A mower's shell floats on four rubber posts with ball heads. One of these parts under the shell grips each ball. Datum: the ball's centre; x forward, y outward, z up, in millimetres.
- Ball: 16 in diameter, rubber; the shell rests on its top. Its neck begins at z −5.2, 12.2 across, and is 12.6 across at z −7.
- The shell is pushed on from above by hand and pulled off the same way for service; it must not jump off over bumps.
- Shell bosses for 3.5 mm screws end at z −4, at x ±17.
- The shell moves 5 mm each way, so the post leans by about 10°.
- At the two rear posts a fixed plastic rib, its face at y −11.85, guides the shell. This part slides along it and should have less than 0.5 of play.
- Rain and dust; 160,000 a year.

The part has two jobs, snapping over rubber and sliding along a plastic rib. Acetal has low friction against the rib, keeps its size when wet and moulds quickly. Dry rubber grips it more, which adds to the snapping force.

It is a flat plate, 44 x 23 x 3 mm, under the two bosses. The straight long side runs 0.35 mm from the guide rib, and because all four are alike, one mould serves.

The hole is 13.7 mm at its narrowest against a 16 mm ball, so the rubber must give 1.15 mm all round to pass. At the plate's top, 4 mm below its centre, the ball measures 13.9 mm, so the hole's edge bears on it from below and it doesn't rattle. The force to snap on and off has to be tested.

Below the narrow part the hole opens as a cone to about 17 mm. That centres the ball as the shell comes down, and gives the neck some room when the post leans. At the full 10° the neck still presses 0.3 mm into the lower edge of the narrow part. The rubber can give that much, but the edge may chafe it, so the test has to include leaning.

The part in build123d (millimetres):

```python
"""Post socket. Here z 0 is the plate's underside, 7 mm below the ball's centre."""

import functools
import math
from build123d import *

BALL_R = 8
POST_EARS = 17
BOSS = {4.2: (8.4, 3.3, 4.6), 3.5: (7.2, 2.8, 3.9), 2.9: (6.2, 2.3, 3.2)}
SIDES = (-1, 1)


def tan(degrees):
    return math.tan(math.radians(degrees))


def rect(x0, x1, y0, y1, r=0):
    return [(x0, y0, r), (x1, y0, r), (x1, y1, r), (x0, y1, r)]


def outline(points, z=0, grow=0):
    """A closed sketch through corners (u, v) or (u, v, radius), offset outward by grow."""
    if sum(a[0] * b[1] - a[1] * b[0] for a, b in zip(points, points[1:] + points[:1])) < 0:
        points = points[::-1]
    corners = []
    for a, p, b in zip(points[-1:] + points, points, points[1:] + points[:1]):
        u, v = Vector(p[0] - a[0], p[1] - a[1]).normalized(), Vector(b[0] - p[0], b[1] - p[1]).normalized()
        turn = math.atan2(u.cross(v).Z, u.dot(v))
        at = Vector(p[0], p[1], z) + Vector(u.Y + v.Y, -u.X - v.X) * (grow / (1 + u.dot(v)))
        if len(p) > 2 and p[2]:
            r = max(p[2] + math.copysign(1, turn) * grow, 0.3)
            run = r * math.tan(abs(turn) / 2)
            corners.append((at - u * run, at + (v - u).normalized() * r * (1 / math.cos(turn / 2) - 1), at + v * run))
        else:
            corners.append((at,))
    edges = []
    for this, following in zip(corners, corners[1:] + corners[:1]):
        if len(this) == 3:
            edges.append(Edge.make_three_point_arc(*this))
        edges.append(Edge.make_line(this[-1], following[0]))
    return Wire(edges)


def ruled(first, last):
    """A straight loft between two like sketches, with true planes for its flat sides."""
    faces = Solid.make_loft([first, last], ruled=True).faces()
    straight = lambda f: f.geom_type == GeomType.BSPLINE and f.is_planar
    return Solid(Shell([Face(Wire.make_polygon([e.position_at(0) for e in f.outer_wire().order_edges()])) if straight(f) else f for f in faces]))


def pad(points, z0, z1, draft=1.0, grow=0, on=None):
    """A sketch at z0, extruded to z1 and narrowing on the way by the draft."""
    if draft:
        solid = ruled(outline(points, z0, grow), outline(points, z1, grow - abs(z1 - z0) * tan(draft)))
    else:
        solid = Solid.extrude(Face(outline(points, z0, grow)), (0, 0, z1 - z0))
    return solid.transform_shape(on.reverse_transform) if on else solid


def turned(profile, at=(0, 0), on=None):
    """A profile (r, z), revolved about the upright through at."""
    face = Face(outline(profile).transform_shape(Plane.XZ.reverse_transform))
    solid = Solid.revolve(face, 360, Axis.Z).transform_shape(Plane((*at[:2], 0)).reverse_transform)
    return solid.transform_shape(on.reverse_transform) if on else solid


def peg(at, d, z0, z1, draft=0.0, on=None):
    """A round feature of diameter d at z0, narrowing to z1 by the draft."""
    return turned([(0, z0), (d / 2, z0), (d / 2 - abs(z1 - z0) * tan(draft), z1), (0, z1)], at, on)


def hole(at, size, z0, z1, on=None):
    return peg(at, BOSS[size][2], z0, z1, 0, on)


def eared(width):
    return rect(-POST_EARS - 5, POST_EARS + 5, -width / 2, width / 2, 5)


@functools.cache
def make_post_socket():
    with BuildPart() as part:
        add(pad(eared(23), 0, 3, 0))
        add([turned([(0, -1), (BALL_R + 1.5, -1), (BALL_R - 1.15, 2), (BALL_R - 1.15, 4), (0, 4)])] + [hole((s * POST_EARS, 0), 3.5, -1, 4) for s in SIDES], mode=Mode.SUBTRACT)
    return part.part


result = make_post_socket()
```
